- Carries a quadcopter's propeller at its top and the driving gear at its foot.
- All heights start at the gear's lower face, z = 0.
- Gear: bore 3.01 mm, 5.7 mm long, plastic. It must neither turn on the shaft nor be pulled off by the lift.
- Bearings: bore 3.0 mm, at z = 5.7 to 7.7 and 24.7 to 26.7. The shaft must pass through both by hand, from below.
- Propeller: starts at z = 27.0. Its socket is round at first, then a hexagon of 2.63 mm across flats from 29.2 to 33.7. An M1.6 x 4 screw comes down through a 1.2 mm floor above the socket.
- Below the gear, the housing's floor is at z = -2.2.
- Torque up to 9.5 mN·m, lift 0.52 N, 5,600 rpm, indoor damp.
- The yearly need is 400,000.

A headed pin does the whole job in one piece. At 400,000 a year it is cold-headed from C10C wire, which forms the head and the hexagon without cutting. The shank is then ground and the steel blackened against damp.

The head, 4.2 mm across and 0.9 mm thick, sits under the gear and takes the lift, so the press fit only has to carry torque. For that, a 3.1 mm knurl runs 3.5 mm up from the head and ends below the first bearing.

The shank is 2.99 mm: it slides through the 3.0 mm rings by hand, so fitting it does not preload the balls.

The top 4.5 mm is a hexagon of 2.6 mm across flats, so the screw carries no torque. Its end is tapped M1.6 for 3.6 mm; the screw uses 2.8 mm. The wall beside the thread is 0.5 mm. Taken as a tube of 2.6 by 1.6 mm, it sees about 3 MPa at 9.5 mN·m.

The model, in CadQuery:

```python
"""Rotor shaft."""

import math
import cadquery as cq

GEAR_Z = 80.3
SHAFT_D, SHAFT_TOP, SHAFT_HEX, SHAFT_HEX_L, SHAFT_CHAMFER = 2.99, 114, 2.6, 4.5, 0.2  # ground 0.006 to 0.012 under the bearings' bore
SHAFT_HEAD_D, SHAFT_HEAD_T, KNURL_D, KNURL_L = 4.2, 0.9, 3.1, 3.5
SHAFT_L = SHAFT_TOP - GEAR_Z
PROP_SCREW_D = 1.6
SHAFT_THREAD_L = 3.6
SHAFT_BORE = 1.25
SHAFT_BORE_L = 4.8


def make_rotor_shaft():
    """A headed pin, with the gear's seat at z = 0. It slides through the bearings by hand."""
    r, neck = SHAFT_D / 2, SHAFT_L - SHAFT_HEX_L
    around_hex = (
        cq.Workplane("XY", origin=(0, 0, neck))
        .circle(SHAFT_HEAD_D / 2)
        .polygon(6, SHAFT_HEX / math.cos(math.radians(30)))
        .extrude(SHAFT_HEX_L)
    )
    return (
        cq.Workplane("XZ")
        .polyline([
            (0, -SHAFT_HEAD_T),
            (SHAFT_HEAD_D / 2 - 0.2, -SHAFT_HEAD_T),
            (SHAFT_HEAD_D / 2, 0.2 - SHAFT_HEAD_T),
            (SHAFT_HEAD_D / 2, 0),
            (KNURL_D / 2, 0),
            (KNURL_D / 2, KNURL_L),
            (r, KNURL_L + 0.2),
            (r, SHAFT_L - SHAFT_CHAMFER),
            (r - SHAFT_CHAMFER, SHAFT_L),
            (0, SHAFT_L),
        ])
        .close()
        .revolve(360, (0, 0), (0, 1))
        .cut(around_hex)
        .faces(">Z")
        .workplane(origin=(0, 0, SHAFT_L))
        .cboreHole(SHAFT_BORE, PROP_SCREW_D, SHAFT_THREAD_L, SHAFT_BORE_L)  # tapped M1.6
    )


result = make_rotor_shaft()
```
